Between the thrust bearings of a press actuator and its force sensor sits this cover, 120 a year, passing 100 kN of push or pull, and 440 kN of push in a crash. Its datum is the mouth of the bearing housing, bored 110 mm with sixteen M6 threads on 124 mm; the last bearing's outer ring, 98 to 108 mm across its face, ends 2.97 mm inside. Rearward, the sensor's hub, 110 mm across with an 80 mm register bore and sixteen M8 x 25 screws on 92 mm that reach 11 mm past its face, begins at 21 mm, and the sensor's fixed rim, 140 to 147 mm, at 11 mm; at 160 kN, when the hub has moved back 0.06 mm, the cover must land on that rim. A 60 x 75 x 8 seal runs on a turning sleeve, cage and inner ring turn inside 83 mm, and the surrounding bore is 147 mm.

The push should go straight through, so the bearing ring, the cover's spigot and the sensor's hub lie in line. The ring bears on the spigot with 100 kN / 1,630 mm² = 61 N/mm², and 270 in a crash, which C45 bears. I turn the cover, drill it, grind the faces that locate and blacken it.

The spigot is 3 mm long, 0.03 mm more than the space, so it clamps the bearings first. It is relieved inside 86 mm to clear cage and inner ring.

The body is 21 mm thick. It has counterbored holes for the M6 screws and blind M8 threads for the hub, at 6.25 kN each in pull. A 79.96 mm register centres the sensor, and the seal sits inside it.

The overload stop is a shoulder of 146 mm that ends at 10.94 mm, leaving the 0.06 mm gap. It is ground to suit each measured sensor.

The model, in build123d:

```python
"""Bearing cover."""

import math
from build123d import *

EDGE = 0.5
LEAD_IN = 1.5
SPIGOT_PLAY = 0.04
SEAL_LEAD_D, SEAL_LEAD_L = 0.6, 1  # the cone at the mouth of a seal's seat
PITCH = {3: 0.5, 4: 0.7, 5: 0.8, 6: 1, 8: 1.25, 10: 1.5, 12: 1.75}
TAP_DRILL = {3: 2.5, 4: 3.3, 5: 4.2, 6: 5, 8: 6.8, 10: 8.5, 12: 10.2}
CLEARANCE = {3: 3.2, 4: 4.5, 5: 5.5, 6: 6.6, 8: 9, 10: 11, 12: 13.5}
COUNTERBORE = {4: (8, 4.5), 5: (9.5, 5.5), 6: (11, 6.5), 8: (14, 9), 10: (17, 11), 12: (20, 13)}  # diameter, depth
REAR_BORE = 147
SENSOR_T = 28
RIM_FRONT_LIP = 5
HUB_Z = 5
REGISTER_D, REGISTER_L = 80, 3  # centres the bearing cover
HUB_CIRCLE, HUB_SCREWS, HUB_SCREW = 92, 16, (8, 25)  # they carry the pull, and are tightened crosswise to 42 N m
BEARING_D = 110
COVER_D, COVER_T, COVER_BORE = 138, 21, 71  # it lies on the sensor's hub
COVER_SPIGOT = 3
COVER_RELIEF_D, COVER_RELIEF = 86, 2  # clears the turning ring
COVER_SEAL = (60, 75, 8)  # DIN 3760
COVER_CIRCLE, COVER_SCREWS, COVER_SCREW = 124, 16, (6, 25)
OVERLOAD_D, OVERLOAD_GAP = REAR_BORE - 1, 0.06  # ground to the measured sensor, within 0.01
OVERLOAD_Z = COVER_T - HUB_Z - RIM_FRONT_LIP - OVERLOAD_GAP


def bolt_circle(d, count, z=0, start=0, forward=False):
    """Places on a circle, facing rearward or forward."""
    return [Rot(0, 0, start + 360 * k / count) * Pos(d / 2, 0, z) * Rot(180 * forward, 0, 0) for k in range(count)]


def grip(screw, thickness):
    """What a counterbore leaves under a screw's head."""
    return thickness - COUNTERBORE[screw[0]][1]


def thread_depth(screw, clamped):
    """The tap goes two pitches past the screw's tip."""
    return math.ceil(screw[1] - clamped + 2 * PITCH[screw[0]])


def profile(*points):
    """Half the section of a turned piece, from (diameter, z) pairs."""
    with BuildSketch(Plane.XZ) as half:
        with BuildLine():
            Polyline(*[(d / 2, z) for d, z in points], close=True)
        make_face()
    return half.sketch


def tapped(d, depth):
    """The room of a blind tapped hole below z = 0, drilled three pitches deeper."""
    core, floor = TAP_DRILL[d], depth + 3 * PITCH[d]
    with BuildPart() as hole:
        revolve(profile((0, 0), (d, 0), (d, -depth), (core, -depth), (core, -floor), (0, -floor - 0.3 * core)), Axis.Z)
    return hole.part


def counterbored(screw, thickness):
    """The room of a counterbored hole below z = 0."""
    hole_d, (d, depth) = CLEARANCE[screw[0]], COUNTERBORE[screw[0]]
    with BuildPart() as hole:
        revolve(profile((0, 0), (d, 0), (d, -depth), (hole_d, -depth), (hole_d, -thickness), (0, -thickness)), Axis.Z)
    return hole.part


spigot, register, nose, end = BEARING_D - SPIGOT_PLAY, REGISTER_D - SPIGOT_PLAY, -COVER_SPIGOT, COVER_T + REGISTER_L
seal_d, seal_z = COVER_SEAL[1], COVER_T - COVER_SEAL[2] - EDGE
with BuildPart() as cover:  # z = 0 at the bearing housing's mouth, and z points rearward
    revolve(profile(
        (COVER_BORE, nose + COVER_RELIEF), (COVER_RELIEF_D, nose + COVER_RELIEF), (COVER_RELIEF_D, nose), (spigot - 2 * EDGE, nose),
        (spigot, nose + EDGE), (spigot, 0), (OVERLOAD_D - 2 * LEAD_IN, 0), (OVERLOAD_D, LEAD_IN), (OVERLOAD_D, OVERLOAD_Z), (COVER_D, OVERLOAD_Z),
        (COVER_D, COVER_T - EDGE), (COVER_D - 2 * EDGE, COVER_T), (register, COVER_T), (register, end - EDGE), (register - 2 * EDGE, end),
        (seal_d + SEAL_LEAD_D, end), (seal_d, end - SEAL_LEAD_L), (seal_d, seal_z), (COVER_BORE, seal_z)), Axis.Z)
    with Locations(*bolt_circle(COVER_CIRCLE, COVER_SCREWS, COVER_T)):
        add(counterbored(COVER_SCREW, COVER_T), mode=Mode.SUBTRACT)
    with Locations(*bolt_circle(HUB_CIRCLE, HUB_SCREWS, COVER_T)):
        add(tapped(HUB_SCREW[0], thread_depth(HUB_SCREW, grip(HUB_SCREW, SENSOR_T - HUB_Z))), mode=Mode.SUBTRACT)

result = cover.part
```
